A closed sheet-aluminium case on a farm robot protects inverters and relays, and this lid covers the service hatch in its top. The hatch is 520 mm across and 530 mm fore and aft, with 20 mm corners, in a flat top of 604 × 655 mm. Measured from the hatch's centre, eight flush M6 threads stand at 0 and ±277.5 mm across and 0 and ±282.5 mm along, with none in the middle. A fan keeps the case under less than 100 Pa of filtered air. Water may drip from the roof above, and the joint has to take a sealing compound. A mechanic lifts the lid off by hand. Plan for 40 a year.

The load is tiny: 100 Pa on the hatch is 28 N, shared by eight screws. What matters is a flat, continuous sealing face and low weight.

I cut the lid from 2 mm 5052 aluminium, which stands the damp bare and matches the case, so lid and case form no galvanic couple. At 590 × 600 mm it weighs about 1.9 kg. It laps the hatch by 35 mm all round, with the screw line in the middle of the lap. That leaves 17.5 mm on each side of the screws' centres for the compound, and the lid still lies within the flat of the top.

The eight holes are 6.6 mm, enough play for threads set in folded sheet. The corners are rounded to 12 mm so they don't catch hands. There are no folds: a turned-down rim would add work, and the screws already hold the edges.

The part in OpenSCAD (millimetres):

```openscad
// Case lid.

$fn = 96;

eps = 0.01;

thin = 2;
clear_m6 = 6.6;
hatch = [520, 530];
hatch_lap = 35;
corner_r = 12;
hatch_screws = [
    for (a = [-1, 0, 1], b = [-1, 0, 1])
        if (a != 0 || b != 0)
            [a * (hatch[0] + hatch_lap) / 2, b * (hatch[1] + hatch_lap) / 2]
];

module oblong(w, h, r) {
    offset(r)
        square([w - 2 * r, h - 2 * r], center = true);
}

difference() {
    linear_extrude(thin)
        oblong(hatch[0] + 2 * hatch_lap, hatch[1] + 2 * hatch_lap, corner_r);

    for (spot = hatch_screws)
        translate([spot[0], spot[1], -eps])
            cylinder(d = clear_m6, h = thin + 2 * eps);
}
```
